- This is the left wall of a small robot's body. It also covers the left half of the back.
- Datum: on the floor board's top, at the body's mid-plane; x to the left, y to the rear, z up.
- Floor board at z = 0, edge at x = 32.5, 2.9 holes at x = 24.7, y = −12.8 and 25.4.
- Roof board's underside at z = 46.8, 2.9 holes at x = 24.7, y = −11 and 16.2. A battery tray hangs from the same roof screws.
- Upright controller: front face at y = −22.3, z 4.4 to 46.4. Button 6.2 square at x = 20, z = 25.4, standing forward.
- Controller socket's end at x = 28.6, up to z = 10.6.
- Slide switch 12.8 long and 6.7 high through the wall at y = 3.4.
- Charging socket in the middle of the back, under the roof.
- Loads: 25 N down on the wall; 35 N on each roof screw in a fall.
- Electronics inside need air. 3,000 a year.

At 3,000 a year, laser cutting and a press brake make this without a die of its own. It is 5052-H32, 1.21 thick, which takes a tight bend, then anodised.

The outer face stands at x = 30.6, so the inner face clears the controller socket by 0.8. Roof and floor bear on the wall's own edges, which take the 25 N in compression.

Four inward tabs take the screws. The lower two are tapped M2.5, 2.7 turns in the sheet; the upper two have 2.9 holes. In a fall an upper tab sees 35 N × 5.3 mm = 186 N·mm on a 6.4 width, 119 MPa against a yield near 190.

The rear return runs to 0.25 from the mid-plane. It has four vents of 2.5 × 26 and a cut-out for the charging socket. The front return starts above the controller socket and is notched 12 high round the button. A 13.8 × 7.2 notch passes the switch.

The model, in CadQuery:

```python
"""Left side plate."""

import math

import cadquery as cq

SHEET, BEND_R = 1.21, 1.21  # aluminium 5052
BEND_OUT = BEND_R + SHEET
RELIEF = 1.3  # width of a bend relief
RELIEF_PAST = 0.7
M2_5 = 2.5
M2_5_CLEAR = 2.9
DECK_TOP, WING_Z = 47.6, 94.4
SHELL_X, SHELL_FRONT, SHELL_REAR = 30.6, -24.1, 30
CHEST_X, CHEST_Z, CHEST_R = 18.3, 58.6, 2.2
BUTTON_NOTCH_X, BUTTON_NOTCH_H = 25, 12
POST_FRONT = -20.4  # the wall beside the edge socket
TAB_W, TAB_X, CORNER_NECK = 6.4, 24.7, 4.4  # the tab at the rear corner has a narrower neck
UPPER_TABS, LOWER_TABS = (-11, 16.2), (-12.8, SHELL_REAR - BEND_OUT - CORNER_NECK / 2)
BACK_Z, BACK_SEAM, PORT_W, PORT_H = 3.2, 0.5, 16, 4.5  # the rear returns close the back, round the charging socket and its lamp
VENT_W, VENT_L, VENT_PITCH, VENT_COUNT, VENT_Z = 2.5, 26, 6, 8, 70
SWITCH_L = 12.8
SWITCH_H = 6.7
SWITCH_Y = 3.4
SWITCH_NOTCH = (SWITCH_L + 1, 2 * SWITCH_H + 1, 0.8)  # centred on the side plate's edge
BIT_H = 42
BIT_Z = 52
BIT_MID = BIT_Z + BIT_H / 2


def row(count, pitch, y=0.0):
    return [((k - (count - 1) / 2) * pitch, y) for k in range(count)]


SIDES = (1, -1)


def bend_section(workplane, centre, toward):
    """The quarter ring of a right-angle bend, in the quadrant that toward points to."""

    def at(radius, angle):
        a = math.radians(angle)
        return (
            centre[0] + toward[0] * radius * math.cos(a),
            centre[1] + toward[1] * radius * math.sin(a),
        )

    return (
        workplane.moveTo(*at(BEND_R, 0))
        .lineTo(*at(BEND_OUT, 0))
        .threePointArc(at(BEND_OUT, 45), at(BEND_OUT, 90))
        .lineTo(*at(BEND_R, 90))
        .threePointArc(at(BEND_R, 45), at(BEND_R, 0))
        .close()
    )


switch_notch = True

height, chest = WING_Z - DECK_TOP, CHEST_Z - DECK_TOP
corner_x, corner_y, rear_y = SHELL_X - BEND_OUT, SHELL_FRONT + BEND_OUT, SHELL_REAR - BEND_OUT
tabs = [(y, neck, 0, 1) for y, neck in zip(LOWER_TABS, (TAB_W, CORNER_NECK))] + [(y, TAB_W, height, -1) for y in UPPER_TABS]

plate = (
    cq.Workplane("YZ", origin=(SHELL_X, 0, 0))
    .polyline([
        (POST_FRONT, 0),
        (rear_y, 0),
        (rear_y, height),
        (corner_y, height),
        (corner_y, chest),
        (POST_FRONT, chest),
    ])
    .close()
    .extrude(-SHEET)
)
for y, neck, z, inward in tabs:
    plate = (
        plate.moveTo(y, z)
        .rect(neck, 2 * BEND_OUT)
        .cutBlind(-SHEET)
        .pushPoints([(y + s * (neck + RELIEF) / 2, z) for s in SIDES])
        .slot2D(2 * (BEND_OUT + RELIEF_PAST), RELIEF, 90)
        .cutBlind(-SHEET)
    )
if switch_notch:
    notch_l, notch_h, notch_r = SWITCH_NOTCH
    plate = plate.cut(
        cq.Workplane("YZ", origin=(SHELL_X, SWITCH_Y, 0))
        .rect(notch_l, notch_h)
        .extrude(-SHEET)
        .edges("|X")
        .fillet(notch_r)
    )

# Tabs: the lower ones are tapped for the deck's screws, the wing's screws pass the upper ones
for y, neck, z, inward in tabs:
    bend = bend_section(
        cq.Workplane("XZ", origin=(0, y, 0)), (corner_x, z + inward * BEND_OUT), (1, -inward)
    ).extrude(neck / 2, both=True)
    tab = (
        cq.Workplane("XY", origin=(TAB_X, y, z))
        .circle(TAB_W / 2)
        .extrude(inward * SHEET)
        .moveTo((corner_x - TAB_X) / 2, 0)
        .rect(corner_x - TAB_X, neck)
        .extrude(inward * SHEET)
        .moveTo(0, 0)
        .circle((M2_5 if inward > 0 else M2_5_CLEAR) / 2)
        .cutBlind(inward * SHEET)
    )
    plate = plate.union(bend).union(tab)

# Rear return: half of the back, with its vents
rear_bend = bend_section(
    cq.Workplane("XY", origin=(0, 0, BACK_Z)), (corner_x, rear_y), (1, 1)
).extrude(height - BACK_Z)
back = (
    cq.Workplane("XZ", origin=(0, SHELL_REAR, 0))
    .moveTo(BACK_SEAM / 2, BACK_Z)
    .rect(corner_x - BACK_SEAM / 2, height - BACK_Z, centered=False)
    .extrude(SHEET)
    .moveTo(0, height)
    .rect(PORT_W, 2 * PORT_H)
    .cutBlind(SHEET)
    .edges("|Y and (not >X)")
    .fillet(1)
    .pushPoints([(x, VENT_Z - DECK_TOP) for x, _ in row(VENT_COUNT, VENT_PITCH) if x > 0])
    .slot2D(VENT_L, VENT_W, 90)
    .cutBlind(SHEET)
)
plate = plate.union(rear_bend).union(back)

# Return in front of the controller, notched for its button
front_bend = bend_section(
    cq.Workplane("XY", origin=(0, 0, chest)), (corner_x, corner_y), (1, -1)
).extrude(height - chest)
front = (
    cq.Workplane("XZ", origin=(0, SHELL_FRONT, 0))
    .moveTo(CHEST_X, chest)
    .rect(corner_x - CHEST_X, height - chest, centered=False)
    .extrude(-SHEET)
    .moveTo(CHEST_X, BIT_MID - DECK_TOP)
    .rect(2 * (BUTTON_NOTCH_X - CHEST_X), BUTTON_NOTCH_H)
    .cutBlind(-SHEET)
    .edges("|Y and (not >X)")
    .fillet(CHEST_R)
)
plate = plate.union(front_bend).union(front)

result = plate
```
